We need the motor housing of a robot's wrist joint, which also holds the shaft on which the hand rolls. 30 a year. z runs along the joint axis from the reducer's output face, x out toward the hand.

- Reducer: 46 mm diameter, rear face at z 21, 32 mm pilot 2 mm long, six M3 × 25 screws on a 40 mm circle, reaching 9 mm past that face.
- Motor stator: 34 mm outside, z 30 to 39, bonded.
- Rotor bearing: 15 × 24 × 5, front face at z 24.
- End cap: 46 mm diameter, seats at z 42, 34 mm spigot 2 mm long, three M3 screws on the 40 mm circle at 30, 150 and 270°.
- Hand shaft: 16 mm, along x at z 38, from x 39 outward, with a 9 mm cable bore. At x 46 it has a 5.1 mm cross hole along y and an M4 thread facing the reducer.

The shaft passes 11 N m peak without play. A 3.8 mm cable comes from behind the cap into its bore. Covers leave 48 mm round the drive, but 46.2 mm at a rib from z 29 to 32, and 38 mm round the shaft. From x 64 they clamp the housing in an opening 26 mm along y and 25.4 mm along z. End before x 77, where the heads of the shaft's flange screws begin.

Two precise bores cross at right angles, and both joints' loads pass between them. One milled piece of 6061 keeps them square.

The round part is 46 mm, matching the reducer. From the rear it steps from the 34 mm stator seat to the bearing seat and the 32 mm pilot, all on one axis. The 6 mm wall holds the M3 threads.

A tang of 26 × 25 mm runs out to x 70; its 36 mm diagonal fits the 38 mm cover, and its end fills the covers' 26 mm clamp. Its 16 mm socket is 31.5 mm deep, 0.5 mm more than the shaft enters, so the shaft never bottoms. The tang's root is blended with 6.5 mm radii.

An M4 screw from the reducer's side pulls the shaft against the socket and takes out the play. Drawn to 2.5 kN, with a friction of 0.15 at the socket and under its head, it holds 0.15 × 2500 × (0.008 + 0.0103) = 6.9 N m. For the peak, two 6 mm dowels are pressed into one 5.98 mm hole, reamed right across housing and shaft together. At the shaft's surface each carries 11 / (2 × 0.008) = 690 N. 5 mm dowels would be loose in the shaft's 5.1 mm hole: above 6.9 N m the shaft would slip up to 0.05 mm, or 0.4°, each way before they bear. So the housing is first drilled 5.1 mm too. Before either joint is built, the bare shaft is lined up by a 5 mm pin and its screw is tightened; then the pin comes out, and both parts are drilled 5.8 mm and reamed. The dowels fit tightly in both, so the peak passes without play. The two parts stay a marked pair. The dowels are 12 mm long and start 0.5 mm outside the cable bore, so they end 17 mm from the shaft's axis, within the covers' 19 mm.

A 5 mm slot, open to the rear, leads the cable into the shaft.

CAD program (OpenSCAD, mm):

```openscad
// Wrist housing.

$fn = 96;

PLATE_IN = 37;
PILOT_DEEP = 1;
CABLE_WAY = 5;
HAND_ROLL = 84;
STEM_L = 45;
STEM_D = 16;
STEM_BORE = 9;
STEM_END_PLAY = 0.5;
STEM_LOCK = 7;
STEM_PIN = [6, 12];  // their hole is drilled 5.1, then opened and reamed together with the shaft's
TANG_W = 26;
TANG_T = 25;
TANG_SHORT = 14;
TANG_BLEND = 6.5;
WAY_FLOOR = 35;

// Small
d = 46;
bolts = 6;
bolt_circle = 40;
stator = 34;
front = 21;
rear = 42;

SPIGOT = 2;
LIP = 1;
BEARING = [15, 17.9, 18.4, 24, 5];
LIP_BORE = 21.5;
TIGHT = 0.02;
SEAT = BEARING[3] - TIGHT / 2;  // M7
CAP_SCREWS = [30, 150, 270];
HOUSING_FACE = PLATE_IN + PILOT_DEEP;  // the output face of elbow and wrist, from the arm's middle
PITCH = 0.5;  // M3
CLEAR = 4.5;  // M4
DRILL_POINT = 118;
LEAD_IN = 0.3;
SOCKET_DEPTH = STEM_L - TANG_SHORT + STEM_END_PLAY;

pilot = stator - 2;
low = HOUSING_FACE - TANG_T / 2;
high = HOUSING_FACE + TANG_T / 2;
eps = 0.01;


// A blind thread is drilled three pitches deeper.
module tapped(size, depth) {
    r = (size - PITCH) / 2;
    drilled = depth + 3 * PITCH;
    rotate_extrude()
        polygon([
            [0, -1], [size / 2, -1], [size / 2, depth], [r, depth],
            [r, drilled], [0, drilled + r / tan(DRILL_POINT / 2)]
        ]);
}

// From the rear: stator seat, bearing seat and the reducer's pilot
module housing_bore() {
    seat = front + SPIGOT + LIP;
    top = seat + BEARING[4];
    rotate_extrude()
        polygon([
            [0, rear + 1],
            [stator / 2 + LEAD_IN, rear + 1],
            [stator / 2 + LEAD_IN, rear],
            [stator / 2, rear - LEAD_IN],
            [stator / 2, top + 1],
            [stator / 2 - 2, top + 1],
            [stator / 2 - 2, top],
            [SEAT / 2 + LEAD_IN, top],
            [SEAT / 2, top - LEAD_IN],
            [SEAT / 2, seat],
            [LIP_BORE / 2, seat],
            [LIP_BORE / 2, seat - LIP],
            [pilot / 2, seat - LIP],
            [pilot / 2, front + LEAD_IN],
            [pilot / 2 + LEAD_IN, front],
            [pilot / 2 + LEAD_IN, front - 1],
            [0, front - 1]
        ]);
}

module housing_holes() {
    for (k = [0 : bolts - 1])
        rotate([0, 0, 360 * k / bolts])
            translate([bolt_circle / 2, 0, front])
                tapped(3, 10);
    for (a = CAP_SCREWS)
        rotate([0, 0, a])
            translate([bolt_circle / 2, 0, rear])
                rotate([180, 0, 0])
                    tapped(3, 6);
}

// The tang, with the blends that run into the round body
module tang_outline() {
    y = TANG_W / 2 + TANG_BLEND;
    x = sqrt(pow(d / 2 + TANG_BLEND, 2) - y * y);
    end = HAND_ROLL - TANG_SHORT;
    difference() {
        polygon([
            [0, 0], [x, -y], [x, -TANG_W / 2], [end, -TANG_W / 2],
            [end, TANG_W / 2], [x, TANG_W / 2], [x, y]
        ]);
        for (side = [-1, 1])
            translate([x, side * y])
                circle(TANG_BLEND);
    }
}

module stem_socket() {
    translate([HAND_ROLL - TANG_SHORT, 0, HOUSING_FACE])
        rotate([0, -90, 0])
            rotate_extrude()
                polygon([
                    [0, -1], [STEM_D / 2 + LEAD_IN, -1], [STEM_D / 2 + LEAD_IN, 0],
                    [STEM_D / 2, LEAD_IN], [STEM_D / 2, SOCKET_DEPTH], [0, SOCKET_DEPTH]
                ]);
}

module cable_way() {
    translate([0, 0, WAY_FLOOR])
        linear_extrude(high - WAY_FLOOR + 1)
            hull()
                for (x = [stator / 2 - CABLE_WAY, HAND_ROLL - STEM_L])
                    translate([x, 0])
                        circle(d = CABLE_WAY);
}

// One hole right through for both dowels, and the screw's hole, in the housing's coordinates.
module stem_lock() {
    x = HAND_ROLL - STEM_L + STEM_LOCK;
    translate([x, 0, HOUSING_FACE])
        rotate([90, 0, 0])
            cylinder(d = STEM_PIN[0] - TIGHT, h = TANG_W + 2, center = true);
    translate([x, 0, low]) {
        translate([0, 0, -eps])
            cylinder(d = CLEAR, h = (TANG_T - STEM_BORE) / 2 + eps);
        translate([0, 0, -1])
            cylinder(d = 8, h = 2.2 + 1);
    }
}


difference() {
    union() {
        translate([0, 0, low])
            linear_extrude(TANG_T)
                tang_outline();
        translate([0, 0, front])
            cylinder(d = d, h = high - front);
    }
    translate([d / 2 + 0.5 - 2 * d, -d, rear])
        cube([2 * d, 2 * d, TANG_T]);
    housing_bore();
    housing_holes();
    stem_socket();
    cable_way();
    stem_lock();
}
```
